This cover closes the top of a hand-turned cutaway engine's crankcase and holds the upper shaft bearing and a dummy seal on the crank axis. Heights are from the case's deck, a 95 mm round face with a 70 mm mouth. Six M4 threads lie on an 82 mm circle, at 22.5 degrees from the right-hand axis and every 45 degrees on, round the back to 247.5. The front right quarter must stay open to view. The bearing is 32.8 mm across and stands from 0.5 to 13.5 mm; the seal, equally wide, lies below it from -9 to 0.5. Both are glued in. Crank webs turn at -10.5 mm and can rise 0.8. A 17 mm collar turns from 14 mm upward. The bearing pushes sideways with up to 60 N. It is used indoors, and 20 are needed a year.

The cover has to centre a bearing in a printed case while a quarter of it is missing. At 20 a year I sinter it in PA12, hub up, so that the bearing seat comes out round.

A 69.7 mm pilot, 4.5 mm deep with a 0.5 mm lead-in, finds the mouth. The flange outside it is 2.5 mm thick. One 33 mm bore takes seal and bearing from below, and ends at a lip with a 28 mm opening. The lip stops the bearing from rising and leaves room round the collar.

The hub is 40 mm across, which leaves 3.5 mm of wall round the bearing. A 10 mm radius blends it into the disc and spreads the side load. Inside, a tapered hub reaches down to -9.5 mm to surround the seal. That is 0.2 mm above the webs at the top of their float. The six clearance holes are 4.5 mm.

CAD program (CadQuery, mm):

```python
"""Top cover, hub up. Z = 0 lies 39.5 mm below the case's deck, on the crank axis."""

import cadquery as cq
from math import cos, radians, sin

RUN = 0.3
LEAD = 0.5
M4_CLEAR = 4.5
FAR = 200
DECK_Z = 39.5
DRUM_D = 95
MOUTH_D = 70
COVER_D, COVER_T, COVER_PCD, PILOT_Z = DRUM_D, 2.5, 82, 35
HUB_D, HUB_TOP, HUB_IN, HUB_LIP_D, HUB_BLEND = 40, 56, 30, 28, 10
HUB_EDGE = 1.2
HUB_IN_R = (22, 26)
BEARING_D = 33
BEARING_W = 13
SHAFT_SEAL_W = 9.5
SHAFT_SEAL_Z = HUB_IN + 0.5  # the seal lies 0.5 mm up inside its bore
BEARING_Z = SHAFT_SEAL_Z + SHAFT_SEAL_W
COVER_Z = DECK_Z + COVER_T
COVER_ANGLES = [22.5 + 45 * k for k in range(8)]
TOP_ANGLES = COVER_ANGLES[:6]


def ring_of(pcd, angles):
    return [(pcd / 2 * cos(radians(a)), pcd / 2 * sin(radians(a))) for a in angles]


pilot = (MOUTH_D - RUN) / 2
hub = HUB_D / 2
c45 = cos(radians(45))

# Disc, pilot and hub with its bearing bore, as a half section (r, z)
top = (
    cq.Workplane("XZ")
    .moveTo(BEARING_D / 2, HUB_IN)
    .lineTo(HUB_IN_R[0], HUB_IN)
    .lineTo(HUB_IN_R[1], PILOT_Z)
    .lineTo(pilot - LEAD, PILOT_Z)
    .lineTo(pilot, PILOT_Z + LEAD)
    .lineTo(pilot, DECK_Z)
    .lineTo(COVER_D / 2, DECK_Z)
    .lineTo(COVER_D / 2, COVER_Z)
    .lineTo(hub + HUB_BLEND, COVER_Z)
    .threePointArc(
        (hub + HUB_BLEND * (1 - c45), COVER_Z + HUB_BLEND * (1 - c45)),
        (hub, COVER_Z + HUB_BLEND),
    )
    .lineTo(hub, HUB_TOP - HUB_EDGE)
    .threePointArc(
        (hub - HUB_EDGE * (1 - c45), HUB_TOP - HUB_EDGE * (1 - c45)),
        (hub - HUB_EDGE, HUB_TOP),
    )
    .lineTo(HUB_LIP_D / 2, HUB_TOP)
    .lineTo(HUB_LIP_D / 2, BEARING_Z + BEARING_W)
    .lineTo(BEARING_D / 2, BEARING_Z + BEARING_W)
    .close()
    .revolve(360, (0, 0, 0), (0, 1, 0))
)

# Screw holes
screws = (
    cq.Workplane("XY")
    .pushPoints(ring_of(COVER_PCD, TOP_ANGLES))
    .circle(M4_CLEAR / 2)
    .extrude(HUB_TOP)
)

# The open front sector
sector = cq.Workplane("XY").box(FAR, FAR, FAR, centered=False).translate((0, -FAR, 0))

result = top.cut(screws).cut(sector)
```
